The right foot housing of a walking pool cleaner: an arm rocks it, and two sprung shoe carriers fold inside it.

Datum: arm axis at the pod's inner face; x rearward, y up, z inward. The arm ends in a square, 9.4 mm at z = 0.6 with corners of 1 mm radius, tapering 2.5 degrees a side to z = −17.4. A 4.8 mm bolt with a 10.4 mm flange pulls the pod on. A cover closes it for good at z = −26, with a tongue 1.4 mm deep round its rim and, on each carrier's axis, a socket of 5.7 mm bore that reaches in to z = −24.2.

The carriers pivot at x = −72 and 46, y = −3.4, on 6.35 mm bores, 21.2 mm wide and centred at z = −13.3. They fold 12 degrees; their feet reach 24 mm rearward. Each has a 13.2 mm spring coil round its hub, centred at z = −19.4, with a fixed leg above, and an upright lug, 4.4 mm wide, to stop against.

The pod rocks 2.2 degrees each way under a ceiling at y = 21, and must stay within 87 mm fore and aft. A jam twists the square with 3.5 N m. It must flood quickly. 50,000 a year.

The pod is a tray of ABS, which welds well, moulded with 2.4 mm walls. It is 172 mm long and 32 mm high with round ends. Its top at y = 15 rises by up to 2.7 mm toward the ends as it rocks, still under the ceiling.

The socket tapers like the square and is slightly tight, so the bolt draws it up without play. It is 18 mm deep, and the square's flats, 7.4 mm wide between the round corners, bear on 16.8 mm of that: 3.5 N m makes about 3 × 3500 / (16.8 × 7.4²) = 11 MPa on its faces, low for ABS. A 2.4 mm floor takes the bolt.

Each carrier turns on a hollow 6 mm peg. Beside it stand a stop for the lug, a wall that the folded heel meets and a ledge for the spring's leg. Two openings in the underside let the feet out; their edges lean 3 degrees, because mould steel shuts there.

The rim has a step, 1.6 mm deep, for the cover's welded tongue. Three 3 mm vents near the top let air out as the pod floods.

The part in CadQuery (millimetres):

```python
"""Right pod."""

import math
import cadquery as cq

DRAFT, FINE_DRAFT, SHUT_DRAFT = 0.7, 0.55, 3  # the last on windows, where steel shuts on steel
WALL, THIN_WALL = 3, 2.4
THIN_FILLET = THIN_WALL / 2
CRUSH = 0.045
WELD_DEPTH = 1.4
POD_BOLT_CLEAR_D = 5.3
VENT_D = 3
PIVOT_Z = 27
ARM_SQUARE = 9.4
ARM_END_X = 71
SQUARE_TAPER, SQUARE_DRAW = 2.5, 0.6  # the bolt draws the pod up the tapered square, and has this much room to do it
COIL_OUTSIDE = 6.6
SHOE_LEG = 20
SHOE_LEG_REST = 16
SHOE_SPRING_OPEN = 28
POD_X = 53.6
POD_WIDTH = 26
POD_HALF_LENGTH = 86
POD_TOP = 15
POD_BOTTOM = -17
SHOE_PIVOTS = (-72, 46)
SHOE_FOLD = 12
SHOE_PEG_D = 6
SHOE_HUB_HALF = 10.6
SHOE_LENGTH = 24
SHOE_THICK = 5
STOP_D, STOP_R, LUG_WIDTH = 4, 10.3, 4.4
POD_VENTS, POD_STEP = [(-72, 9.2), (20, 9.2), (72, 9.2)], 1.2


def sin(degrees):
    return math.sin(math.radians(degrees))


def cos(degrees):
    return math.cos(math.radians(degrees))


def tan(degrees):
    return math.tan(math.radians(degrees))


def polar(r, degrees):
    return cq.Vector(r * cos(degrees), r * sin(degrees), 0)


def lean(height, draft=DRAFT):
    return abs(height) * tan(draft)


FOOT_TOP = COIL_OUTSIDE * cos(SHOE_SPRING_OPEN - SHOE_FOLD) + SHOE_LEG * sin(SHOE_SPRING_OPEN - SHOE_FOLD)
SHOE_PIVOT_Z = (SHOE_LENGTH - 1) * sin(SHOE_FOLD) + (FOOT_TOP + THIN_WALL + SHOE_THICK) * cos(SHOE_FOLD)
SHOE_MIDDLE = THIN_WALL + 0.3 + SHOE_HUB_HALF


def oblong(x0, x1, y0, y1):
    return cq.Workplane("XY").center((x0 + x1) / 2, (y0 + y1) / 2).rect(x1 - x0, y1 - y0)


def drafted(sketch, z0, z1, draft=DRAFT):
    """The sketch at z0, narrowing toward z1."""
    solid = sketch.extrude(abs(z1 - z0), taper=draft)
    return (solid if z1 > z0 else solid.mirror("XY")).translate((0, 0, z0))


def post(d, z0, z1, draft=DRAFT):
    """A round of diameter d at z0, narrowing toward z1."""
    cone = cq.Solid.makeCone(d / 2, d / 2 - lean(z1 - z0, draft), z1 - z0, cq.Vector(0, 0, z0))
    return cq.Workplane(obj=cone)


def rib(x, y0, y1, z0, z1, thick=2):
    """A straight rib along y, rooted at z0."""
    return drafted(oblong(x - thick / 2, x + thick / 2, y0, y1), z0, z1, draft=FINE_DRAFT)


def inside_corners(part):
    """The edges of the part at which two faces meet in a notch, each under its middle."""
    solid = part.solids().val()
    corners = {}
    for edge in solid.Edges():
        middle = edge.positionAt(0.5)
        faces = edge.ancestors(solid, "Face").Faces()
        n0, n1 = faces[0].normalAt(middle), faces[-1].normalAt(middle)
        # a point just over one face and under the other is in the material only at a notch
        if n0.cross(n1).Length > 0.1 and solid.isInside(middle + (n0 - n1) * 0.01):
            corners[tuple(round(v, 2) for v in middle.toTuple())] = edge
    return corners


def blend(part, r, before):
    """Fillets the inside corners that are not among those before, but for the short ones across the ends of ribs."""
    edges = [edge for middle, edge in inside_corners(part).items() if middle not in before and edge.Length() > 3.5 * r]
    return part.newObject(edges).fillet(r)


def pod_edge(inset):
    r = (POD_TOP - POD_BOTTOM) / 2
    return cq.Workplane("XY").center(0, POD_TOP - r).slot2D(2 * (POD_HALF_LENGTH - inset), 2 * (r - inset))


def shoe_pivots():
    return [(along, SHOE_PIVOT_Z - PIVOT_Z, 0) for along in SHOE_PIVOTS]


def pod_band(outer, inner, z0, z1):
    """A strip along the pod's rim, between two insets."""
    return drafted(pod_edge(outer), z0, z1, draft=0).cut(drafted(pod_edge(inner), z0, z1, draft=0))


def make_left_pod():
    socket_end, boss = ARM_END_X + SQUARE_DRAW - POD_X, ARM_SQUARE / 2 + WALL + 0.4
    socket = ARM_SQUARE / 2 - lean(SQUARE_DRAW, SQUARE_TAPER) - CRUSH
    stop = polar(STOP_R, 90 - SHOE_FOLD - math.degrees(math.asin((STOP_D + LUG_WIDTH) / 2 / STOP_R)))
    roof, foot, heel = POD_TOP + PIVOT_Z - SHOE_PIVOT_Z - 1, 0.03 - FOOT_TOP - lean(SHOE_MIDDLE - THIN_WALL, FINE_DRAFT), SHOE_LENGTH - 0.4

    pod = drafted(pod_edge(0), POD_WIDTH, 0).faces("<Z").edges().fillet(2)
    pod = pod.cut(drafted(pod_edge(THIN_WALL), POD_WIDTH, THIN_WALL).faces("<Z").edges().fillet(THIN_FILLET))
    opening = drafted(oblong(-8, SHOE_LENGTH + 4, -25, -4), POD_WIDTH, THIN_WALL, draft=SHUT_DRAFT)
    for pivot in shoe_pivots():
        pod = pod.cut(opening.translate(pivot))

    before = inside_corners(pod)
    shoe_features = [  # for each shoe a stop for its lug, a wall that its heel folds onto and a ledge for its spring
        post(STOP_D + 2 * lean(SHOE_MIDDLE - THIN_WALL), THIN_WALL, SHOE_MIDDLE + 1.5).translate(stop),
        rib(stop.x + 0.6, stop.y, roof, THIN_WALL, SHOE_MIDDLE + 1.5),
        drafted(oblong(heel - THIN_WALL, heel, foot, roof), THIN_WALL, POD_WIDTH - 0.2, draft=FINE_DRAFT),
        drafted(oblong(SHOE_LEG_REST - 1.1, SHOE_LEG_REST + 1.1, COIL_OUTSIDE - lean(17), roof), THIN_WALL, POD_WIDTH - 0.2),
    ]
    for feature in shoe_features:
        for pivot in shoe_pivots():
            pod = pod.union(feature.translate(pivot))
    boss_outline = cq.Sketch().rect(2 * boss, 2 * boss).vertices().fillet(2)
    pod = pod.union(drafted(cq.Workplane("XY").placeSketch(boss_outline), THIN_WALL, socket_end + THIN_WALL, draft=SQUARE_TAPER))  # tapered socket for the arm's square
    pod = pod.union(rib(0, POD_BOTTOM + 1, POD_TOP - 1, THIN_WALL, socket_end))
    pod = blend(pod, THIN_FILLET / 2, before)

    # the carrier runs close to the floor, so its peg and the end of its heel wall have no fillet
    heel_end = drafted(oblong(heel - THIN_WALL - 1, heel + 1, foot - 1, foot), THIN_WALL, THIN_WALL + 1, draft=-FINE_DRAFT)
    peg = post(SHOE_PEG_D, THIN_WALL, POD_WIDTH - 0.2, draft=FINE_DRAFT)
    peg_core = post(SHOE_PEG_D - 3, 0, POD_WIDTH - 3, draft=FINE_DRAFT)
    for pivot in shoe_pivots():
        pod = pod.cut(heel_end.translate(pivot)).union(peg.translate(pivot)).cut(peg_core.translate(pivot))

    pod = pod.cut(drafted(oblong(-socket, socket, -socket, socket), 0, socket_end, draft=SQUARE_TAPER))
    mouth = socket + 0.6
    pod = pod.cut(drafted(oblong(-mouth, mouth, -mouth, mouth), 0, 0.8, draft=45))
    pod = pod.cut(cq.Workplane("XY", origin=(0, 0, socket_end)).circle(POD_BOLT_CLEAR_D / 2).extrude(THIN_WALL))
    pod = pod.cut(pod_band(POD_STEP, THIN_WALL + 0.2, POD_WIDTH, POD_WIDTH - WELD_DEPTH - 0.2))  # step for the cover's tongue
    return pod.cut(cq.Workplane("XY").pushPoints(POD_VENTS).circle(VENT_D / 2).extrude(THIN_WALL))  # air leaves here


result = make_left_pod().mirror("XY")
```
